- One of two upright rods on which a vehicle's drive unit slides ±9 mm for years without oil.
- Lower end: an aluminium foot 8 mm thick with a reamed 10 mm H7 hole. The rod must stay fixed there, at a set height, with no fastener below.
- Upper end: a 12.1 mm hole in a bridge whose top face is 126 mm above the foot's underside. A flat sheet lies on that face.
- In between run two polymer bushes, 12 mm bore E10, 49 mm apart.
- Side load: 274 N at each bush, in opposite directions.
- Neither end may stand proud of foot or bridge.
- Needed: 160 a year.

Polymer bushes running dry want a hard, smooth partner, so I start from ground and hardened 12 mm shaft and leave its surface alone. At h6 it runs in the E10 bores with 0.03 to 0.11 mm of play.

Only the ends are turned. The lower one becomes a 10.04 mm stub, 7.5 mm long, pressed into the foot until the shoulder seats. The press fit holds the rod and the shoulder sets its height. Both ends stop 0.5 mm short of the outer faces, which makes the rod 125 mm long, and 1 mm chamfers start the press and guide the bridge on.

The two side loads form a couple of 274 x 49 = 13.4 N m. That is at most 79 MPa in the 12 mm shaft, and 137 MPa if all of it reached the stub; both are low for this steel.

The model, in build123d:

```python
"""Guide rod. Its turned end is pressed into the foot as far as the shoulder; z = 0 is that end, 0.5 mm above the foot's underside."""

from build123d import *

CLEARANCE = 25
FLOOR_T = 5
FLOOR_Z = CLEARANCE + FLOOR_T
WHEEL_D = 150
AXLE_Z, TRAVEL = WHEEL_D / 2, 9  # the axle's height above the ground, and the drive unit's travel up and down from there
CARRIER_ABOVE = 37
ROD_D = 12
ROD_SEAT_D = 10
ROD_PRESS = 0.04
ROD_END = 0.5
ROD_CHAMFER = 1
FOOT_T = 8
BUFFER_H = 15
BRIDGE_T = 20
BRIDGE_Z = AXLE_Z + CARRIER_ABOVE + TRAVEL + BUFFER_H
GUIDE_H = BRIDGE_Z + BRIDGE_T - FLOOR_Z
ON_BASE = (Align.CENTER, Align.CENTER, Align.MIN)

with BuildPart() as rod:
    Cylinder((ROD_SEAT_D + ROD_PRESS) / 2, FOOT_T - ROD_END, align=ON_BASE)
    with Locations((0, 0, FOOT_T - ROD_END)):
        Cylinder(ROD_D / 2, GUIDE_H - FOOT_T - ROD_END, align=ON_BASE)
    ends = rod.edges().filter_by(GeomType.CIRCLE).sort_by(Axis.Z)
    chamfer([ends[0], ends[-1]], ROD_CHAMFER)

result = rod.part
```
